We need a piece that carries a drive wheel's torque from the axle beam of a small mower into its frame rail. The rail ends in a round sleeve, 31.75 mm outside and 95 mm long.

Take the sleeve's front end, on its axis, as datum. The beam is a 38.1 mm square tube lying on top of the sleeve. Its axis crosses 19.1 mm behind the datum and 34.9 mm above it, 5° off square, so that outboard it comes nearer the front end. The beam runs on past the sleeve's outer side, and that side is free for your piece. You can reach it from the beam's open end before the wheel's plate goes on.

The peak torque is 148 N m, in both directions, with mud and rain. Beam and sleeve are mild steel, and their frame is zinc-plated as a whole. 100 a year.

The beam only touches the round sleeve along a line, which is a poor path for 148 N m. A flat plate standing against the sleeve's outer side can be welded right round the beam and along the sleeve. Round the beam the weld carries 148000 / (152 x 19) = 51 N/mm.

It is laser-cut from 4.76 mm S235, which welds and plates with the frame. The window is 38.5 mm high. It is 39.1 mm wide, because the beam passes through at 5°. At least 10.5 mm of plate stays round it.

From there the outline slopes down to a tail that ends 93 mm behind the datum, just short of the sleeve's end, so the torque is spread over nearly the whole sleeve. The lower edge lies 8 mm below the sleeve's axis. There the gap to the round tube is 2.2 mm, which a fillet fills. The plate is flat, so one piece serves both sides.

CAD program (CadQuery, mm):

```python
"""Sleeve gusset. Slides over the axle beam and is welded all round it, and along the sleeve's outer side: it takes the wheel's torque into the frame rail, which the names below call the hoop.

Drawn lying flat: x runs back from the sleeve's front end, y up from the sleeve's axis, and z through the plate from one of its faces.
"""

import math
import cadquery as cq


def sin(degrees):
    return math.sin(math.radians(degrees))


def cos(degrees):
    return math.cos(math.radians(degrees))


def tan(degrees):
    return math.tan(math.radians(degrees))


def corners_of(length, width, centre=(0, 0)):
    """The four corners of a rectangle."""
    return [(centre[0] + i * length / 2, centre[1] + j * width / 2) for i in (-1, 1) for j in (-1, 1)]


PLATE = 4.76  # thickness
BEAM = 38.1
BEAM_WALL = 2
HOOP_TAPER = 5
SLEEVE = (31.75, 3, 95)  # outside, wall, length
HOOP_Z = -(BEAM + SLEEVE[0]) / 2
COLLAR_WEB, COLLAR_PLAY = 11, 0.4  # of the plates that slide over the axle beam


def belt_round(lobes):
    """The outline drawn tight round circles (x, y, radius), which are listed anticlockwise."""

    def on_lobe(lobe, angle):
        x, y, r = lobe
        return (x + r * cos(angle), y + r * sin(angle))

    following = lobes[1:] + lobes[:1]
    normals = []  # directions, in degrees, in which the straight runs face
    for (ax, ay, ra), (bx, by, rb) in zip(lobes, following):
        heading = math.atan2(by - ay, bx - ax)
        normals.append(math.degrees(heading - math.acos((ra - rb) / math.hypot(bx - ax, by - ay))))

    outline = cq.Workplane("XY").moveTo(*on_lobe(lobes[0], normals[-1]))
    for k, (lobe, next_lobe) in enumerate(zip(lobes, following)):
        turn = (normals[k] - normals[k - 1]) % 360
        outline = outline.threePointArc(
            on_lobe(lobe, normals[k - 1] + turn / 2), on_lobe(lobe, normals[k])
        ).lineTo(*on_lobe(next_lobe, normals[k]))
    return outline.close()


def beam_collar(beam):
    """The four corners (x, y, radius) of a plate round the axle beam."""
    side = BEAM + 2 * (COLLAR_WEB - 8)
    return [(x, y, 8) for x, y in corners_of(side, side, beam)]


GUSSET_Y = (SLEEVE[0] + PLATE) / 2

beam = ((BEAM / 2 - GUSSET_Y * sin(HOOP_TAPER)) / cos(HOOP_TAPER), -HOOP_Z)
collar = beam_collar(beam)

window = (
    cq.Workplane("XY")
    .center(*beam)
    .rect((BEAM + COLLAR_PLAY) / cos(HOOP_TAPER) + PLATE * tan(HOOP_TAPER), BEAM + COLLAR_PLAY)
    .extrude(PLATE)
    .edges("|Z")
    .fillet(BEAM_WALL)
)

gusset = (
    belt_round([collar[0], (8, -2, 6), (SLEEVE[2] - 8, -2, 6), (SLEEVE[2] - 8, 6, 6), collar[3], collar[1]])
    .extrude(PLATE)
    .cut(window)
)

result = gusset
```
